Holds an inductive switch upright on a gripper's housing, so that it can be changed without losing the bracket's place. Datum: the switch's axis at the level of the bracket's seat; X away from the housing's neck.

- Switch: 8 mm body, pushed down until it meets a ledge 13 mm below the seat, then held by friction.
- Seat: a pocket 2 mm deep and 12.2 wide, from x -6 to x 6.2, with a round end about the axis and open room for 14 mm towards +Y.
- Neck: flat wall at x -6, with an M3 thread at y 9, z 14.
- Above: the robot's adapter at z 40.
- Only a key from the +X side can reach the screws.
- Vibration from the robot; no other load.
- 2,000 a year.

Changing the switch must not loosen the bracket, so the two jobs get a screw each. The body is a slit clamp, 12 mm thick and 19 high, with an 8 mm reamed bore. A 1 mm slit runs from the bore to the far end, and the 2 mm wall behind the bore acts as the hinge.

The upper screw, at z 14, goes through a 6 mm counterbore that passes the slit and seats 4 mm from the neck. It therefore holds only the inner half. The lower screw, at z 6.5, passes freely through the outer half and threads into the inner one, so it closes the slit on the switch.

I mill it from 7075-T6, which gives the small M3 thread strong walls. The foot drops 2 mm into the seat and stands on its flat floor, which reaches to both sides of the upper screw and so keeps the bracket from turning about it.

The part in FreeCAD (millimetres):

```python
"""Sensor bracket. A slit clamp round the switch's axis: the upper screw holds its inner half to the neck, the lower one draws the slit shut."""

import math
import FreeCAD as App
import Part
from FreeCAD import Vector

CLEARANCE = {3: 3.4, 6: 6.6, 10: 11}
M3_HEAD_D, M3_HEAD_H = 6, 3  # counterbore for ISO 4762 M3
SENSOR_D = 8
BRACKET_T, BRACKET_L, BRACKET_H, BRACKET_R, BRACKET_SLIT = 12, 14, 19, 1, 1
BRACKET_SCREW_Y = 9
CLAMP_SCREW_Z = 6.5
FIXING_SCREW_Z = 14
FIXING_SEAT = 4


def hole(shape, at, along, d, depth):
    """Cuts a hole from its mouth, with a flat floor."""
    return shape.cut(Part.makeCylinder(d / 2, depth, at, along))


def bracket_outline():
    """The clamp's profile, with the sensor's bore open to the slit."""
    r, bore, slit = BRACKET_T / 2, SENSOR_D / 2, BRACKET_SLIT / 2
    bore_y = math.sqrt(bore**2 - slit**2)
    corner_x, corner_y = r - BRACKET_R, BRACKET_L - BRACKET_R
    bulge = BRACKET_R * math.sqrt(0.5)

    bore_left, bore_right = Vector(-slit, bore_y, 0), Vector(slit, bore_y, 0)
    slit_left, slit_right = Vector(-slit, BRACKET_L, 0), Vector(slit, BRACKET_L, 0)
    end_left, end_right = Vector(-corner_x, BRACKET_L, 0), Vector(corner_x, BRACKET_L, 0)
    side_left, side_right = Vector(-r, corner_y, 0), Vector(r, corner_y, 0)
    round_left, round_right = Vector(-r, 0, 0), Vector(r, 0, 0)

    curves = [
        Part.Arc(bore_left, Vector(0, -bore, 0), bore_right),
        Part.LineSegment(bore_right, slit_right),
        Part.LineSegment(slit_right, end_right),
        Part.Arc(end_right, Vector(corner_x + bulge, corner_y + bulge, 0), side_right),
        Part.LineSegment(side_right, round_right),
        Part.Arc(round_right, Vector(0, -r, 0), round_left),
        Part.LineSegment(round_left, side_left),
        Part.Arc(side_left, Vector(-corner_x - bulge, corner_y + bulge, 0), end_left),
        Part.LineSegment(end_left, slit_left),
        Part.LineSegment(slit_left, bore_left),
    ]
    return Part.Face(Part.Wire([c.toShape() for c in curves]))


outer, inward = BRACKET_T / 2, Vector(-1, 0, 0)
part = bracket_outline().extrude(Vector(0, 0, BRACKET_H))
clamp = Vector(outer, BRACKET_SCREW_Y, CLAMP_SCREW_Z)
fixing = Vector(outer, BRACKET_SCREW_Y, FIXING_SCREW_Z)
part = hole(part, clamp, inward, 3, BRACKET_T)
part = hole(part, clamp, inward, CLEARANCE[3], outer)
part = hole(part, clamp, inward, M3_HEAD_D, M3_HEAD_H)
part = hole(part, fixing, inward, CLEARANCE[3], BRACKET_T)
part = hole(part, fixing, inward, M3_HEAD_D, BRACKET_T - FIXING_SEAT)

result = part
Part.show(result)
```
